Inside a heater, wires must cross the space between a stainless roof sheet and a reflector that runs about 300 K hotter, 33 mm below the sheet. This tray carries and screens them: one 5 mm lead, or up to twelve wires of 2.4 mm. Three of the trays follow each other in a line at 220 mm centres, and wires must be able to join between them. In three other places a single tray bridges from a hole in the roof, 169 mm from the tray's middle, to a main run 170 mm the other way. No wire may hang free for over 120 mm. The wires are laid in with the heater upside down and open. 2400 trays a year.

The tray has to screen from below and still be open for laying wires in, so it is a channel with one side left short. The floor holds the wires 18 mm below the roof, 15 mm above the reflector. The lip on the open side is 10 mm high and leaves 8 mm to the roof, enough for a 5 mm lead to slip over. The other side rises to the roof and ends in a 14 mm flange, which is spot-welded to the sheet.

Stainless 304, 1 mm thick, stands the heat without a coating and welds to the roof. It is laser-cut and folded three times with a 1.5 mm inside radius. Inside it is 22 mm wide; twelve wires in three layers of four take about 10 mm.

At 190 mm long, trays on 220 mm centres leave 30 mm gaps for joining wires, and a single tray leaves about 75 mm free at each end.

The part in FreeCAD (millimetres):

```python
"""Narrow lead tray."""

import math

import FreeCAD as App
import Part
from FreeCAD import Vector

PAN_TOP = 110
PAN_T = 1
PAN_R = 1.5
HOLDER_T = 2
HOLDER_Z = 76
RIB_H = PAN_TOP - PAN_T - HOLDER_Z - HOLDER_T
LEAD_D = 5
NARROW_TRAY = (190, 24)
LEAD_TRAY_FLANGE = 14
LEAD_TRAY_LIP = 10
LEAD_TRAY_DROP = RIB_H / 2 + LEAD_D / 2


def folded(points, t, r):
    """Section of a folded strip. The points run along one face, the metal lies to their left, r is the inside radius."""
    face = [Vector(0, y, z) for y, z in points]
    ways = [(b - a).normalize() for a, b in zip(face, face[1:])]
    left = [Vector(0, -w.z, w.y) for w in ways]
    back = [face[0] + left[0] * t]
    back += [p + (a + b) * (t / (1 + a.dot(b))) for p, a, b in zip(face[1:], left, left[1:])]
    back.append(face[-1] + left[-1] * t)

    edges = []
    start = back[0]
    for side in (face, back[::-1]):
        edges.append(Part.makeLine(start, side[0]))
        start = side[0]
        ways = [(b - a).normalize() for a, b in zip(side, side[1:])]
        for p, a, b in zip(side[1:], ways, ways[1:]):
            radius = r + t if a.cross(b).x > 0 else r
            half = a.getAngle(b) / 2
            setback = radius * math.tan(half)
            arc_start, arc_end = p - a * setback, p + b * setback
            arc_mid = p + (b - a).normalize() * (radius / math.cos(half) - radius)
            edges.append(Part.makeLine(start, arc_start))
            edges.append(Part.Arc(arc_start, arc_mid, arc_end).toShape())
            start = arc_end
        edges.append(Part.makeLine(start, side[-1]))
        start = side[-1]
    return Part.Face(Part.Wire(edges))


def lead_tray(length, width):
    """Along x, its flange spot-welded to the roof's underside at z = 0. The leads are laid in over its lip, at -y."""
    inside, floor = width / 2 - PAN_T, -LEAD_TRAY_DROP
    section = folded([(width / 2 + LEAD_TRAY_FLANGE, 0), (inside, 0), (inside, floor), (-inside, floor), (-inside, floor + LEAD_TRAY_LIP)], PAN_T, PAN_R)
    section.translate(Vector(-length / 2, 0, 0))
    return section.extrude(Vector(length, 0, 0))


result = lead_tray(*NARROW_TRAY)
Part.show(result)
```
